A 16 mm gearmotor has to be mounted on the leg of a U-shaped wheel bracket. The far leg hides the gearhead's front once the drive is in place, so its own screws can only be tightened before that. Design the adapter between the two.

Zero is the gearhead's front face. It has a 7 mm pilot, 1.5 mm high, two M2 threads 5 mm deep at 5.5 mm either side of the shaft, on the horizontal, and a 3 mm shaft. The bracket's leg starts 2 mm ahead of that face and is 2.9 mm thick, with an 18 mm bore on the axle and two M2 threads at 11.5 mm radius, 35 degrees above the horizontal on each side. A hub turns from 4.45 mm onward.

The drive gives 0.15 N m at its peak, and about 50 g of motor hangs behind the joint. Three pieces a year.

The adapter is screwed to the gearhead at the bench and then to the leg from the motor's side, so it needs two sets of screws that don't get in each other's way.

The gearhead's two M2 screws are countersunk into the front, which leaves nothing standing toward the hub. The front ends at 4.2 mm, 0.25 mm short of it. Two ears, 2.6 mm in radius, carry the 2.2 mm holes for the bracket. At 11.5 mm radius a screw head clears the 16 mm motor. Peak torque puts 0.15 / (2 x 0.0115) = 6.5 N on each.

Centring is left to turned fits, not to screws: a 7 mm seat for the pilot, 1.7 mm deep so that the faces meet, and a 17.97 mm spigot in the 18 mm bore. Seat, face and spigot are turned in one chucking, which keeps shaft and bracket in line. The ears are milled on the end of the 6061-T6 bar first. The piece is anodised black.

CAD program (build123d, mm):

```python
"""Motor flange. Goes on the gearhead at the bench, then into the inner leg. z = 0 lies on the gearhead's face."""

import math
from build123d import *

LEAD_IN = 0.3
M2_CLEAR = 2.2
M2_SINK = 4.6
FLANGE_D, FLANGE_T = 20, 2
SPIGOT_D = 17.97
SPIGOT_L = 2.2
EAR_AT, EAR_R, EAR_ANGLES, EAR_BLEND_R = 11.5, 2.6, (35, 145), 2.2
SHAFT_CLEAR = 4
PILOT_D, PILOT_L, PILOT_PLAY = 7, 1.5, 0.2
FACE_SCREW_AT = 5.5
BASE = (Align.CENTER, Align.CENTER, Align.MIN)


def polar(radius, angle):
    return radius * math.cos(math.radians(angle)), radius * math.sin(math.radians(angle))


def circles(part, diameter):
    """The round edges of that diameter."""
    return part.edges().filter_by(GeomType.CIRCLE).filter_by(lambda e: abs(2 * e.radius - diameter) < 1e-4)


EARS = [polar(EAR_AT, angle) for angle in EAR_ANGLES]
FACE_SCREWS = [(-FACE_SCREW_AT, 0), (FACE_SCREW_AT, 0)]
FLANGE_TOP = FLANGE_T + SPIGOT_L

with BuildPart() as flange:
    with BuildSketch() as outline:
        Circle(FLANGE_D / 2)
        with Locations(*EARS):
            Circle(EAR_R)
        fillet(outline.vertices().filter_by(lambda v: v.Y > 1 and abs(math.hypot(v.X, v.Y) - FLANGE_D / 2) < 1e-4), EAR_BLEND_R)
    extrude(amount=FLANGE_T)
    Cylinder(SPIGOT_D / 2, FLANGE_TOP, align=BASE)
    chamfer(circles(flange, SPIGOT_D).sort_by(Axis.Z)[-1], LEAD_IN)
    Cylinder(PILOT_D / 2, PILOT_L + PILOT_PLAY, align=BASE, mode=Mode.SUBTRACT)
    chamfer(circles(flange, PILOT_D).sort_by(Axis.Z)[0], LEAD_IN)
    Hole(SHAFT_CLEAR / 2)
    with Locations(*EARS):
        Hole(M2_CLEAR / 2)
    with Locations(*[(x, y, FLANGE_TOP) for x, y in FACE_SCREWS]):
        CounterSinkHole(M2_CLEAR / 2, M2_SINK / 2, counter_sink_angle=90)

result = flange.part
```
